Each valve chamber in a robot tool's aluminium air block is closed from above by this part, which also backs the valve's spring.

Datum: the valve's axis and the block's top face, depths measured down.

- Block: recess 22 mm wide to 2.5 mm deep; 18.8 mm wide to 4.7 mm, for a 16 × 1.5 mm O-ring; M18×1 thread to 11.3 mm.
- Spring: 12 mm outside, its upper end at 7 mm depth, held central; 17 N with the valve open.
- The valve's 5 mm stem rests at 12.5 mm depth and must be stopped after 5.5 mm of travel.
- Nothing may stand above the block.
- Air at 7 bar pushes it out with 0.7 × 278 = 194 N.
- It is opened for service with a common hand tool.
- Splash and wet air.
- 800 a year.

One face can do two jobs here: spring and stem both end at 7 mm depth. The cap is 9 mm long, with a pocket 2 mm deep and 12.5 mm wide in its end. The pocket's wall centres the spring, and its floor stops the stem.

It is turned from 303 stainless, which stands the wet and cuts well. The 21.8 mm head is 2.5 mm thick, so it lies flush in its recess. Below it a 16.4 mm neck carries the O-ring with 1.2 mm of room for its 1.5 mm cord. The M18×1 thread engages for 3.6 mm, enough for about 210 N of air and spring.

With no room above the block, the drive is inside: a broached 10 mm hexagon, 4.5 mm deep. Its pilot hole ends at 5 mm, which leaves a 2 mm floor over the pocket.

CAD program (FreeCAD, mm):

```python
"""Valve cap. z = 0 is its outer face."""

import math

import FreeCAD as App
import Part
from FreeCAD import Vector

LEAD = 0.3  # chamfers at the pocket's mouth and the head's rim
EDGE = 0.5  # how far the pilot hole runs past the hexagon
GLAND_W = 2.2
THREAD_TIP = 0.7
CAP_D, CAP_T, CAP_PLAY, CAP_KEY, CAP_KEY_DEPTH, CAP_PILOT = 22, 2.5, 0.2, 10, 4.5, 10.2
CAP_M, CAP_L, CAP_POCKET_D, CAP_POCKET_DEPTH = 18, 9, 12.5, 2
CAP_NECK = CAP_M - 1.6


def half_section(points):
    """The half section of a turned piece, from (radius, z) corners."""
    corners = [Vector(r, 0, z) for r, z in points]
    return Part.Face(Part.makePolygon(corners + corners[:1]))


head, thread, neck, tip = (CAP_D - CAP_PLAY) / 2, CAP_M / 2, CAP_NECK / 2, THREAD_TIP
pocket, floor = CAP_POCKET_D / 2, CAP_POCKET_DEPTH - CAP_L  # it seats the spring, and its floor stops the valve's stem
cap = half_section([
    (0, 0), (0, floor), (pocket, floor), (pocket, LEAD - CAP_L), (pocket + LEAD, -CAP_L), (thread - tip, -CAP_L), (thread, tip - CAP_L),
    (thread, -CAP_T - GLAND_W), (neck, -CAP_T - GLAND_W), (neck, -CAP_T), (head, -CAP_T), (head, -LEAD), (head - LEAD, 0),
]).revolve(Vector(0, 0, 0), Vector(0, 0, 1), 360)

key_radius = CAP_KEY / 2 / math.cos(math.pi / 6)  # to the hexagon's corners
corners = [Vector(key_radius * math.cos(i * math.pi / 3), key_radius * math.sin(i * math.pi / 3), 0) for i in range(6)]
key = Part.Face(Part.makePolygon(corners + corners[:1])).extrude(Vector(0, 0, -CAP_KEY_DEPTH))
cap = cap.cut(key)
cap = cap.cut(Part.makeCylinder(CAP_PILOT / 2, CAP_KEY_DEPTH + EDGE, Vector(0, 0, -CAP_KEY_DEPTH - EDGE)))

result = cap
Part.show(result)
```
